Disinfectant mist rises from a robot's tank to an outlet head, and the link between them must turn by hand and pull off for filling. Heights are from the tank's lid, on which it stands: inside it, a 69.6 mm chimney reaches 21 mm, followed by a 70.7 mm spigot up to 61 mm, with an O-ring of 2 mm cord on a 67.5 mm seat at about 51 mm. The outlet head's shoulder belongs at 451 mm, above a PVC plug of 70.8 mm diameter and 12 mm length. The load is only the head's weight and a hand's push; 500 are wanted a year.

Standard 75 × 2.2 mm PVC pipe is close to the size, resists the disinfectant and can be cemented to the PVC plug. I saw it to 451 mm. Its bore is nominally 70.6 mm, slightly too tight for the spigot and not accurate enough for a seal, so both ends are bored to 71 mm, which leaves a 2 mm wall.

At the foot the boring is 64 mm deep, past the spigot's end at 61 mm. Over the O-ring's seat it leaves (71 − 67.5) / 2 = 1.75 mm for a 2 mm cord, a squeeze of about 12%. That seals the mist and steadies the pipe, yet a hand can still turn it and pull it off.

The first 6 mm open out to 72.2 mm, so the edge slips over the ring and does not shave it. At the top, 14 mm of depth takes the 12 mm plug with 0.1 mm all round for cement.

CAD program (build123d, mm):

```python
"""Pipe."""

from build123d import *

SEAM_Z = 530
WALL = 3
LEDGE_Z = 208
PIPE_D, PIPE_WALL, PIPE_Z = 75, 2.2, SEAM_Z + LEDGE_Z + WALL  # DIN 8062
PIPE_SOCKET, PIPE_SOCKET_L, PIPE_LEAD_IN = 71, (64, 14), (0.6, 6)  # both ends are bored; the foot leads the O-ring in
HUB_TOP = 1252
HUB_H = 60
PIPE_L = HUB_TOP - HUB_H - PIPE_Z
UP = (0, 0, 1)
AHEAD = (1, 0, 0)
ON_FOOT = (Align.CENTER, Align.CENTER, Align.MIN)


def outline(plane, points):
    with BuildSketch(plane) as sketch:
        with BuildLine():
            Polyline(*points, close=True)
        make_face()
    return sketch.sketch


def turn(half_section, at=((0, 0),), mode=Mode.ADD):
    """A round feature from its (radius, z) outline."""
    for x, y in at:
        revolve(outline(Plane((x, y, 0), AHEAD, (0, -1, 0)), half_section), Axis((x, y, 0), UP), mode=mode)


def rod(d, z0, z1, at=((0, 0),), mode=Mode.ADD):
    with Locations(*[(x, y, (z0 + z1) / 2) for x, y in at]):
        Cylinder(d / 2, abs(z1 - z0), mode=mode)


def make_tube(d, bore, length):
    with BuildPart() as tube:
        Cylinder(d / 2, length, align=ON_FOOT)
        Hole(bore / 2)
    return tube.part


socket_r = PIPE_SOCKET / 2
with BuildPart() as pipe:
    add(make_tube(PIPE_D, PIPE_D - 2 * PIPE_WALL, PIPE_L))
    turn([(0, 0), (socket_r + PIPE_LEAD_IN[0], 0), (socket_r, PIPE_LEAD_IN[1]), (socket_r, PIPE_SOCKET_L[0]), (0, PIPE_SOCKET_L[0])], mode=Mode.SUBTRACT)
    rod(PIPE_SOCKET, PIPE_L - PIPE_SOCKET_L[1], PIPE_L, mode=Mode.SUBTRACT)

result = pipe.part
```
